- Closes the lower end of a round oil transformer tank and carries the core-and-coil rack standing inside.
- Datum: the tank axis and the wall's lower edge, on which the tank stands. Nothing may reach below that edge.
- The wall is a steel cylinder, 545 mm in bore and 2.5 mm thick.
- The inner face lies 25 mm above the datum and is flat to a radius of at least 247 mm, for the rack's feet.
- Two steel pins, 30 mm across, are welded on at (195, -104) and (-195, 104) mm. Each pushes sideways with up to 0.6 kN.
- Load: 0.7 bar of gas plus 0.09 bar of oil head, and 2200 N from the rack near the edge.
- It must stay oil-tight for life, outdoors from -20 to 40 °C.
- 1,000 a year. Tooling money allows simple tools for large tank pieces only.

Pressure decides the thickness. The flat part has a radius of 260 mm. Taken as a plate held at its edge, 4 mm sees 0.75 × 0.079 × 260² / 4² = 250 MPa. That is too much for S235, so I use S355. At 3 mm the same sum gives 445 MPa, and S355 would yield too.

The disc's edge is spun down over a mandrel, which is one simple tool. The turned rim stiffens the edge and puts the joint where a welder can reach it from below. It is 21 mm deep overall, so it ends 4 mm above the wall's lower edge. That leaves a corner for the weld and keeps the weld off the ground.

The outside is 544.8 mm across, which leaves 0.1 mm all round to slide it into the wall. The bend is 8.5 mm inside, and the flat still reaches well past the rack's feet. It is powder coated with the finished tank.

The model, in OpenSCAD:

```openscad
// Bottom. The z axis is the tank's; z = 0 is the inner face, 25 mm above the wall's lower edge.

$fn = 360;

TANK_R = 275;
WALL = 2.5;
BORE_R = TANK_R - WALL;
FLOOR_T = 4;
FLOOR_RIM = 21;
FLOOR_KNUCKLE = 10.5;
WELD_PLAY = 0.1;

// Points of an arc about a centre, from one angle to another.
function arc(centre, radius, from, to, steps = 24) =
    [for (i = [0 : steps])
        let (a = from + (to - from) * i / steps)
        centre + radius * [cos(a), sin(a)]];

r = BORE_R - WELD_PLAY - FLOOR_T / 2;
knuckle = [r - FLOOR_KNUCKLE, -FLOOR_T / 2 - FLOOR_KNUCKLE];

module bottom() {
    rotate_extrude()
        polygon(concat(
            [[0, 0]],
            arc(knuckle, FLOOR_KNUCKLE + FLOOR_T / 2, 90, 0),
            [[r + FLOOR_T / 2, -FLOOR_RIM], [r - FLOOR_T / 2, -FLOOR_RIM]],
            arc(knuckle, FLOOR_KNUCKLE - FLOOR_T / 2, 0, 90),
            [[0, -FLOOR_T]]
        ));
}

bottom();
```
